The pin carries a cam roller in a stainless fork, for good: it is never taken out again.

Start from the inner face of the lower cheek. The fork's slot is 5.2 mm wide, and both cheeks are 2.5 mm thick. The upper one has a 4 mm hole, the lower one a 3 mm hole. In the slot the roller turns on a PTFE-lined bush with a 4.02 mm bore, 4 mm long, that wants a smooth shaft. The roller has only 0.44 mm of end play, so fixing the pin must not squeeze the cheeks together.

The roller is pushed square to the pin with 500 N while working, 890 N at rest and 1,440 N in a stall. It must not bend for good. The machine stands indoors and the pin gets no oil. 1,000 a year.

If both ends were riveted, the hammering would close the fork. So I use a shoulder rivet that grips the lower cheek alone.

The body is 3.975 across and 8.4 long: through slot and upper cheek, with 0.7 standing out. Below its shoulder a neck of 2.975 passes the lower cheek. The tail is hollow, 2 mm across and 1.8 deep, and is flared to a rim of 3.6 x 0.4. The cheek is caught between shoulder and rim.

The neck at the shoulder is the weakest section, and the hollow stops 0.7 short of it. Half of 890 N at 1.25 mm, the middle of the cheek, gives 556 N mm on 2.6 mm³: 215 MPa, and about 350 in a stall. Cold-drawn 304 yields at about 400 and still stretches enough to flare. The pin is fine-turned and tumbled smooth for the bush, then passivated, as it runs without oil.

CAD program (CadQuery, mm):

```python
"""Roller pin. A shoulder rivet as set: the lower cheek is caught between its shoulder and its flared tail, so that setting doesn't close the fork."""

from math import radians, tan
import cadquery as cq

CLEVIS_H = 10.2
CLEVIS_SLOT_W = 5.2
PIN_D, PIN_PROUD, PIN_RIM_D, PIN_RIM_T, PIN_HOLLOW_D, PIN_HOLLOW_DEPTH = 4, 0.7, 3.6, 0.4, 2, 1.8
PIN_TAIL_D, PIN_PLAY = 3, 0.025  # cold-drawn 304, which flares without splitting, yields at 400 MPa; the pin bears 220 in bending at the load limit and 350 in a stall
CHEEK_T = (CLEVIS_H - CLEVIS_SLOT_W) / 2


def half_section(points):
    """A lathe profile of (radius, z) points, to be revolved about Z."""
    return cq.Workplane("XZ").polyline(points).close()


def pin_profile(tail):
    """The pin as turned, with z = 0 at its shoulder and a tail of that length."""
    body, neck, hollow, edge = (PIN_D - PIN_PLAY) / 2, (PIN_TAIL_D - PIN_PLAY) / 2, PIN_HOLLOW_D / 2, 0.2
    top, floor = CLEVIS_H - CHEEK_T + PIN_PROUD, PIN_HOLLOW_DEPTH - CHEEK_T - PIN_RIM_T
    return [(0, top), (body - edge, top), (body, top - edge), (body, edge / 2), (body - edge / 2, 0), (neck, 0), (neck, -tail), (hollow, -tail), (hollow, floor),
            (0, floor + hollow / tan(radians(70)))]


rim = cq.Workplane("XY").workplane(offset=-CHEEK_T).circle(PIN_RIM_D / 2).circle(PIN_HOLLOW_D / 2).extrude(-PIN_RIM_T)
pin = (
    half_section(pin_profile(CHEEK_T))
    .revolve(360, (0, 0), (0, 1))
    .union(rim)
    .faces("<Z")
    .edges()
    .fillet(0.3)
)

result = pin
```
